Air for each direction of a swivel unit enters through one of these fittings, which must also hold a 90° swing to about 0.5 s, with 65 cm³ of chamber volume swept each time at 4.5 to 8 bar. It screws into a G1/8 port with 9.5 mm of thread, on a sealing ring 1.8 mm thick and 13 mm across, and takes the customer's G1/8 hose union at its outer end. A round cover comes within 8.1 mm of the port's axis. Coolant wets it, nobody can reach it once the unit is mounted, and 2,000 a year are needed.

Since no one can reach the fitting to adjust it, the restriction is a fixed hole. It also cannot be opened by mistake until the load arrives too fast. I start from 1.5 mm; the swing time has to be confirmed by test.

The body is turned from 13 mm hexagon brass bar and nickel-plated against coolant. Its corners reach 7.5 mm from the axis and clear the cover, and its flats match the sealing ring. The hose thread inside leaves 1.6 mm of wall at the flats.

The shank is 9.5 mm long, so 7.7 mm enters the port beyond the ring and does not bottom. A plain neck under the hexagon gives the thread a clean end. A 4 mm bore from the tip shortens the fine hole to about 3.6 mm, which is easy to drill and to clear.

The part in OpenSCAD (millimetres):

```openscad
// Throttle fitting.

$fn = 96;
eps = 0.01;

G18 = 9.728;
G18_CORE = 8.8;
FITTING_AF = 13;
FITTING_HEX = 9.5;
FITTING_SHANK = 9.5;
FITTING_NECK = 1.5;
FITTING_NECK_D = 8.4;
FITTING_BORE = 4;
FITTING_BORE_DEPTH = 5;
ORIFICE = 1.5;
FITTING_THREAD_DEPTH = 6;  // G1/8 for the hose union
FITTING_DRILL_DEPTH = 7.5;

function point_length(d) = d / 2 / tan(59);

// The room of a hole that goes down from z = 0 in steps of [diameter, depth].
module stepped_hole(steps) {
    last = steps[len(steps) - 1];
    rotate_extrude()
        polygon([
            [0, eps],
            for (i = [0 : len(steps) - 1])
                each [
                    [steps[i][0] / 2, i == 0 ? eps : -steps[i - 1][1]],
                    [steps[i][0] / 2, -steps[i][1]]
                ],
            [0, -last[1] - point_length(last[0])]
        ]);
}

module hexagon(across_flats) {
    circle(r = across_flats / 2 / cos(30), $fn = 6);
}

// The G1/8 shank, from its tip to the neck under the hexagon.
module fitting_shank() {
    r = G18 / 2;
    neck = FITTING_NECK_D / 2;
    rotate_extrude()
        polygon([
            [0, -FITTING_SHANK],
            [r - 0.7, -FITTING_SHANK],
            [r, 0.7 - FITTING_SHANK],
            [r, -FITTING_NECK],
            [neck, -FITTING_NECK],
            [neck, eps],
            [0, eps]
        ]);
}

module fitting_bevel() {
    rotate_extrude()
        polygon([
            [FITTING_AF / 2, FITTING_HEX],
            [FITTING_AF / 2 + 1.5, FITTING_HEX - 0.8],
            [FITTING_AF, FITTING_HEX],
            [FITTING_AF, FITTING_HEX + eps],
            [FITTING_AF / 2, FITTING_HEX + eps]
        ]);
}

module fitting() {
    difference() {
        union() {
            difference() {
                linear_extrude(FITTING_HEX) hexagon(FITTING_AF);
                fitting_bevel();
            }
            fitting_shank();
        }
        translate([0, 0, FITTING_HEX])
            stepped_hole([[G18, FITTING_THREAD_DEPTH], [G18_CORE, FITTING_DRILL_DEPTH]]);
        translate([0, 0, -FITTING_SHANK - eps])
            cylinder(d = ORIFICE, h = FITTING_SHANK + FITTING_HEX + 2 * eps);
        translate([0, 0, -FITTING_SHANK])
            rotate([180, 0, 0])
                stepped_hole([[FITTING_BORE, FITTING_BORE_DEPTH]]);
    }
}

fitting();
```
